A drone carries 20 litres of crop spray in this tank and weighs it in flight, so the tank may rest on its two load cells only. Datum: midway between the cells' pegs; x right, y forward, z up.

- Cells: pads at x = ±160, z = 0, each with a round peg of 5.5 mm radius. Their inner faces are at ±149. A 6 mm screw reaches in through each, to x = ±131 at z = -15, to keep the tank down.
- Side beams: inner faces at ±145, z from -63 to -27. Front beam: y = 109. Battery: y = -114, z from -132 to 68.
- Two pumps lie end to end low at the back, 264 mm long together, on a line at y = -108, z = -303, and draw from the middle. A flowmeter, 84 mm wide, is fixed above them, and between them a level gauge that senses the liquid through the wall. Five studs on the tank take their screws: the pumps' at x = ±100, z = -272, the flowmeter's at x = ±36, z = -164, the gauge's at x = 0, z = -250.
- Leave room for foam, let the last liquid reach the pumps, and allow filling from above, no higher than z = 250.
- Pesticides, sun, 45 °C; the full tank will bulge.
- 20,000 a year.

A closed vessel with one neck, wanted 20,000 times a year in a material that resists pesticides, is a job for blow moulding in HDPE. The wall is nominally 2.5 mm, and the mould parts on the plane through the pegs.

Above the beams the tank is 380 mm wide, below them 272 mm. The shoulders between rest on the cells, with dimples for the pegs and pockets for the keeper screws. The screws stand clear in their 9 mm pockets, so they don't disturb the weighing. Dimples and pockets lie across the way the mould opens and would lock the tank in it, so each needs its own moving core: before the mould opens, the pockets' cores draw back 40 mm sideways, then the dimples' 8 mm down. The tank is 204 mm deep and stops 13 mm short of the front beam, which leaves room to bulge. It holds about 24.8 litres to the brim.

The floor falls to a keel in the middle, beside a 24 mm outlet hole. The hole's lower edge lies 12 mm above the keel's floor, so about 0.06 litre, 0.3% of the load, stays behind and has to be rinsed out. That misses the brief: the outlet welded on here must get a rubber snout, squeezed in through the hole and turned down to 3 mm above the keel's floor, which would leave about 0.01 litre. The back is recessed 30 mm for pumps, gauge and flowmeter, with shallow seats where their studs are welded on.

The filler neck is 107 mm across and tilts 7°. Its four-start thread closes quickly and stops short of the parting line.

The model, in FreeCAD:

```python
"""Tank. Sizes are in the product's coordinates, where the brief's datum lies at (0, 56, 588); the finished solid is about its filler neck, z along the neck."""

import math
import FreeCAD as App
import Part
from FreeCAD import Vector


def tan(degrees):
    return math.tan(math.radians(degrees))


def both_sides(half):
    """The corners of a symmetric outline from its right half."""
    return [*half, *((-x, *rest) for x, *rest in reversed(half))]


BOTH = (1, -1)
ORIGIN = Vector(0, 0, 0)
UP = Vector(0, 0, 1)
FOAM_SET = 1.36
FORE = Vector(0, 1, 0)
SIDE_BEAM_X = 160
TANK_WALL, TANK_PARTING, TANK_BACK, TANK_FRONT, TANK_RECESS, TANK_EDGE = 2.5, 56, -52, 152, -22, 24  # the front wall has room to bulge behind the cross beam
TANK_SHOULDER, TANK_TOP, NOOK_EDGE, NECK_BLEND = 588, 737, 8, 2
TANK_SUMP = [(14, 258, 28), (37, 287, 20), (122, 296, 30)]  # the floor drains into a keel at the outlet
TANK_SIDE = 136
TANK_OUTLINE = both_sides([*TANK_SUMP, (TANK_SIDE, 330, 50), (TANK_SIDE, TANK_SHOULDER, 7), (190, TANK_SHOULDER, 28), (190, TANK_TOP, 46)])
TANK_NOOK = both_sides([(220, 200, 10), (220, 332, 10), (68, 332, 25), (68, 560, 25)])  # room for the pumps and the flowmeter
NECK = App.Placement(Vector(-112, TANK_PARTING, 730), App.Rotation(Vector(0, 1, 0), -7))
TO_NECK = NECK.inverse().toMatrix()
NECK_D = 107
NECK_H = 36
THREAD_DEPTH, THREAD_LEAD, THREAD_DROP = 2.5, 24, 15  # four starts; the cap's lugs bear so far under its top
THREAD_FLANK = 22
SIEVE_T = 1.5
SIEVE_Z = NECK_H + FOAM_SET  # its flange lies between two seals
TANK_CAP_Z = SIEVE_Z + SIEVE_T + FOAM_SET
PUMP_Z = 285
PUMP_X = 24
PUMP_EAR = (31, 76)
TANK_BOSS_FOOT = 20
TANK_BOSS_SEAT = 0.35
METER_EARS = [(-36, 424), (36, 424)]
GAUGE_AT = (0, 338)
TANK_BOSSES = [*((side * (PUMP_X + PUMP_EAR[1]), PUMP_Z + PUMP_EAR[0]) for side in BOTH), *METER_EARS, GAUGE_AT]
TANK_DIMPLE = 7
KEEPER_Z = 573
KEEPER_POCKET = (9, 6.5)


def corners_of(points):
    """For each (x, y[, radius]): its place, the ways to its two neighbours, and its radius."""
    spots = [Vector(p[0], p[1], 0) for p in points]
    return [(c, (spots[k - 1] - c).normalize(), (spots[(k + 1) % len(spots)] - c).normalize(), p[2] if len(p) > 2 else 0)
            for k, (c, p) in enumerate(zip(spots, points))]


def sketch(points, y=0):
    """A polygon with rounded corners, upright in the plane at y."""
    def upright(v):
        return Vector(v.x, y, v.y)

    rounds = []
    for c, back, on, radius in corners_of(points):
        half = math.acos(max(-1, back.dot(on))) / 2
        reach = radius / math.tan(half)
        middle = upright(c + (back + on).normalize() * (radius / math.sin(half) - radius)) if radius else None
        rounds.append((upright(c + back * reach), middle, upright(c + on * reach)))
    edges = []
    for k, (start, middle, end) in enumerate(rounds):
        edges.append(Part.LineSegment(rounds[k - 1][2], start).toShape())
        if middle is not None:
            edges.append(Part.Arc(start, middle, end).toShape())
    return Part.Wire(edges)


def inset(points, amount):
    """The same polygon with every side moved inward."""
    turn = math.copysign(1, sum(a[0] * b[1] - a[1] * b[0] for a, b in zip(points, [*points[1:], points[0]])))
    moved = []
    for c, back, on, radius in corners_of(points):
        sine = on.cross(back).z * turn
        spot = c + (back + on) * (amount / sine)
        moved.append((spot.x, spot.y, radius and max(radius - math.copysign(1, sine) * amount, 0.3)))
    return moved


def drafted(points, y0, y1, draft):
    """Extrudes an outline from y0, narrowing toward y1."""
    far = inset(points, abs(y1 - y0) * tan(draft))
    return Part.makeLoft([sketch(points, y0), sketch(far, y1)], True, True)


def edges_at(shape, y):
    """The edges that lie in the plane at y."""
    return [e for e in shape.Edges if abs(e.CenterOfMass.y - y) < 0.01]


def joint_edges(shape, a, b):
    """The edges of shape along which the surfaces of a and b meet."""
    found = []
    for e in shape.Edges:
        middle = Part.Vertex(e.valueAt((e.FirstParameter + e.LastParameter) / 2))
        if all(middle.distToShape(s.Shells[0])[0] < 0.01 for s in (a, b)):
            found.append(e)
    return found


def tank_body(wall):
    """In the product's coordinates; with wall, the room inside."""
    back, front = TANK_BACK + wall, TANK_FRONT - wall
    outline = inset(TANK_OUTLINE, wall)
    block = drafted(outline, TANK_PARTING, back, 1).fuse(drafted(outline, TANK_PARTING, front, 1))
    block = block.makeFillet(TANK_EDGE - wall, edges_at(block, back) + edges_at(block, front))

    nook = drafted(inset(TANK_NOOK, -0.6 * wall), TANK_RECESS + wall, TANK_BACK - 1, -30)
    nook = nook.makeFillet(NOOK_EDGE + wall, edges_at(nook, TANK_RECESS + wall))

    neck = Part.makeCylinder(NECK_D / 2 - wall, NECK_H + 32, Vector(0, 0, -32)).transformed(NECK.toMatrix())

    radius, depth = KEEPER_POCKET[0] / 2 + wall, KEEPER_POCKET[1] + wall
    profile = [(0, 1), (radius, 1), (radius - (depth + 1) * tan(5), -depth, 0.8 + wall), (0, -depth)]
    pocket = Part.Face(sketch(profile)).revolve(ORIGIN, UP, 360)

    body = block.cut(nook)
    shaped = body.makeFillet(NOOK_EDGE - wall, joint_edges(body, block, nook))
    body = shaped.fuse(neck)
    body = body.makeFillet(NECK_BLEND + wall, joint_edges(body, shaped, neck))

    hollows = []
    for side in BOTH:
        peg = Vector(side * SIDE_BEAM_X, TANK_PARTING, TANK_SHOULDER)  # for the load cells' pegs
        hollows.append(Part.makeSphere(TANK_DIMPLE + wall, peg).rotated(peg, UP, 90))
        keeper = App.Placement(Vector(side * TANK_SIDE, TANK_PARTING, KEEPER_Z), App.Rotation(UP, Vector(side, 0, 0)))
        hollows.append(pocket.transformed(keeper.toMatrix()))
    return body.cut(hollows)


OUTLET_HOLE = 24


def thread_ribs(d, depth, cap_z):
    """The four starts of a moulded thread; they run out before the parting plane, y = 0."""
    root, under, rise = d / 2, cap_z - THREAD_DROP - THREAD_LEAD / 8, depth * tan(THREAD_FLANK)
    over = under + depth + 0.8
    profile = [(root - depth / 2, under - rise), (root + depth, under + rise / 2), (root + depth, over - rise / 2), (root - depth / 2, over + rise)]
    helix = Part.Wire(Part.makeHelix(THREAD_LEAD, THREAD_LEAD / 4, root).Edges)
    quarter = helix.makePipeShell([sketch(profile)], True, True)
    corners = [(0.22 * root, 0), (0.97 * root, 0), (0.93 * root, 1.2 * root), (0.26 * root, 1.2 * root), (0.22 * root, 0)]
    span = Part.Face(Part.makePolygon([Vector(x, y, 0) for x, y in corners])).extrude(Vector(0, 0, cap_z))
    pair = [quarter.common(span), quarter.rotated(ORIGIN, UP, 90).common(span.mirror(ORIGIN, Vector(1, 0, 0)))]
    return [rib.Solids[0].rotated(ORIGIN, UP, angle) for angle in (0, 180) for rib in pair]


def tank_outside():
    foot = TANK_BOSS_FOOT / 2
    seats = [Part.makeCone(foot, foot - TANK_BOSS_SEAT * tan(30), TANK_BOSS_SEAT, Vector(x, TANK_RECESS, z), FORE)
             for x, z in TANK_BOSSES]
    outside = tank_body(0).cut(seats).transformed(TO_NECK)
    return outside.fuse(thread_ribs(NECK_D, THREAD_DEPTH, TANK_CAP_Z))


tank = tank_outside()
tank = tank.cut(tank_body(TANK_WALL).transformed(TO_NECK))
tank = tank.cut(thread_ribs(NECK_D - 2 * TANK_WALL, 0.8, TANK_CAP_Z + 0.85))  # the blown wall follows the thread

outlet = Part.makeCylinder(OUTLET_HOLE / 2, 5, Vector(0, TANK_RECESS, PUMP_Z), FORE)
drill_point = Part.makeCone(OUTLET_HOLE / 2, 0, OUTLET_HOLE / 2 / tan(59), Vector(0, TANK_RECESS + 5, PUMP_Z), FORE)
tank = tank.cut(outlet.fuse(drill_point).transformed(TO_NECK))

result = tank
Part.show(result)
```
